This is the rigid finger of a three-point prosthetic hand. Index and middle finger are the same piece, so we need 600 a year.

The origin is the pivot's axis, with x toward the wrist and y toward the back of the hand. A bush of 7.5 mm outside diameter sits at the origin. A 4 mm cross pin at (-12.5, -3) ties the two fingers and their gear together. Parts clamped by it lie flat on the finger within 7 mm of the pivot and 4 mm of the pin.

The rubber tip cap has its mouth at (-57, -12.8) and points along 238°, counterclockwise from x. Its socket is 7.55 mm deep and 4.1 mm thick, and tapers from 5.7 to 3.5 mm.

In use the object pushes with 45 N, 62.8 mm from the pivot. A forced hand can put 250 N on one finger. Keep it light; it moves with every grip.

I start from a flat plate 4 mm thick, because the clamped parts and the cap's socket both want flat faces. It is 14 mm deep at the root. It then bends down in two steps, along 215° and 238°, to a tang 7.5 mm long that tapers from 5.6 to 3.4 mm for the cap.

A raised bead 5.2 mm wide runs along both faces and brings the thickness to 8.2 mm, with 2 mm rounded edges. It begins 17.6 mm from the pivot, clear of the clamped parts, and ends just before the cap.

The slender part behind the bend is 8.5 mm deep. With 250 N at a lever of 35 mm, the plate alone would see 8,750/48 mm³ = 182 MPa; the bead lowers that. 7075-T6 leaves a wide margin for knocks at little mass. Milling suits 600 a year without a die, and both holes are reamed.

The model, in build123d:

```python
"""Finger."""

import math
from build123d import *

def along(origin, heading, ahead, left=0):
    """The point so far ahead of origin, and so far to the left."""
    c, s = math.cos(math.radians(heading)), math.sin(math.radians(heading))
    return origin[0] + ahead * c - left * s, origin[1] + ahead * s + left * c


def outline(*corners, z=0):
    """A face through corners (x, y) or (x, y, radius), counterclockwise."""
    points, rounds = [Vector(c[0], c[1], z) for c in corners], []
    for k, (p, corner) in enumerate(zip(points, corners)):
        back, on = (points[k - 1] - p).normalized(), (points[(k + 1) % len(points)] - p).normalized()
        radius, half = corner[2] if len(corner) > 2 else 0, math.radians(back.get_angle(on)) / 2
        reach, rise = radius / math.tan(half), radius / math.sin(half) - radius
        rounds.append((p + back * reach, p + (back + on).normalized() * rise, p + on * reach))
    return joined(rounds)


def joined(rounds):
    edges = []
    for (start, middle, end), following in zip(rounds, rounds[1:] + rounds[:1]):
        if (start - end).length > 1e-6:
            edges.append(Edge.make_three_point_arc(start, middle, end))
        if (end - following[0]).length > 1e-6:
            edges.append(Edge.make_line(end, following[0]))
    return Face(Wire(edges))


FINGER_T = 4
BUSH_D = 7.5
CROSS_PIN = (-12.5, -3)
CROSS_PIN_D = 4
FINGER_ROOT_R, FINGER_BEND, FINGER_TIP_WAY = 7, 215, 238
BEAD_START, BEAD_W, BEAD_H, BEAD_R = (-20, 2.8), 5.2, 2.1, 2
KNUCKLE = along(BEAD_START, 180, 18.5)
FINGER_JOINT = along(KNUCKLE, FINGER_BEND, 19)
FINGER_MOUTH = along(FINGER_JOINT, FINGER_TIP_WAY, 5.5)  # where the cap begins
FINGER_TANG = (2.8, 1.7, 7.5)  # half widths at the cap's mouth and at the end, length


def tang(mouth, way, sizes, back=0):
    """The corners of a digit's end, from the right side round to the left."""
    wide, narrow, length = sizes
    start = wide + (wide - narrow) * back / length
    right, left = along(mouth, way, -back, -start), along(mouth, way, -back, start)
    return right, (*along(mouth, way, length, -narrow), 1.5), (*along(mouth, way, length, narrow), 1.5), left


def finger_outline():
    back, end_a, end_b, palm = tang(FINGER_MOUTH, FINGER_TIP_WAY, FINGER_TANG, 5.5)
    r = FINGER_ROOT_R
    return outline((r, -r, r), (r, r, r), (-39.5, r, 8), (*back, 10), end_a, end_b, (*palm, 6), (-38.5, -1.2, 10), (-28.5, -1.5, 12), (-16, -r, 5))


def bead_outline():
    with BuildSketch() as bead:
        with BuildLine() as ridge:
            FilletPolyline(BEAD_START, KNUCKLE, FINGER_JOINT, along(FINGER_MOUTH, FINGER_TIP_WAY, -BEAD_W / 2 - 0.3), radius=7)
        SlotArc(ridge.wire(), BEAD_W)
    return bead.face()


with BuildPart() as finger:
    extrude(bead_outline(), FINGER_T / 2 + BEAD_H, both=True)
    fillet(finger.edges().filter_by(Plane.XY), BEAD_R)
    extrude(finger_outline(), FINGER_T / 2, both=True)
    Hole(BUSH_D / 2)
    with Locations(CROSS_PIN):
        Hole(CROSS_PIN_D / 2)

result = finger.part
```
